- A sliding blade that seals and sweeps the last stage of an oil-sealed vacuum pump. Two work opposite each other in one slot.
- Rotor: 41.9 mm across, with a 4 mm slot right through its axis; 3,440 rpm.
- Chamber: 52 mm bore, 14 mm long between flat plates, centre 5 mm off the rotor's axis. The blade slides 10 mm in and out each turn, and its tip rubs on the bore.
- Spring between the pair, midway along the chamber: 2.3 mm outside, 26 mm free, to work at 21 to 22 mm.
- Load: up to 1 bar across the part that stands out of the rotor.
- Runs in oil with some water vapour, up to 90 °C.
- 40,000 a year, two per pump.

Phenolic laminate is light and runs well on an oiled steel bore, so the tip presses gently at 3,440 rpm. The blade is milled from sheet, and its tip is rounded over the full thickness because the bore's angle to it changes through the turn.

- **Height, 22 mm.** Fully out by 10 mm, the blade still has 12 mm in the slot. The bore's shortest chord through the shaft is 51 mm, so two blades keep 7 mm between them.
- **Thickness and length, 3.9 x 13.9 mm.** Each leaves 0.1 mm of play.
- **Strength.** One bar on 10 x 13.9 mm is 14 N, acting 5 mm out. That bends the blade with 70 N mm / 35 mm³ = 2 MPa.
- **Spring hole.** It is 2.5 mm wide and 7 mm deep, which gives the spring its working length. It ends 5 mm inside the rotor's rim at full stroke, clear of the most bent section.

The model, in build123d:

```python
"""Second vane."""

from build123d import *

STACK = [16, 30, 16, 14, 12]  # drive plate, first stator, middle plate, second stator, end plate
SLOT = 4
VANE_PLAY = 0.1
VANE_H = 22
VANE_T = SLOT - VANE_PLAY
VANE_SPRINGS = {1: (7, 23), 3: (7,)}  # along each stage
SPRING_HOLE, SPRING_SINK = 2.5, 7
UP = (Align.CENTER, Align.CENTER, Align.MIN)
CUT = Mode.SUBTRACT


def holes(places, d, depth, way=(0, 0, -1)):
    with Locations(*[Plane(Vector(p), z_dir=way) for p in places]):
        Cylinder(d / 2, depth, align=UP, mode=CUT)


k = 3

with BuildPart() as blade:
    with BuildSketch(Plane.XY.offset(VANE_PLAY / 2)):
        with Locations((0, -VANE_H)):
            SlotOverall(2 * VANE_H, VANE_T, rotation=90)
        Rectangle(SLOT, 2 * VANE_H, mode=Mode.INTERSECT)
    extrude(amount=STACK[k] - VANE_PLAY)
    holes([(0, -VANE_H, z) for z in VANE_SPRINGS[k]], SPRING_HOLE, SPRING_SINK, (0, 1, 0))

result = blade.part
```
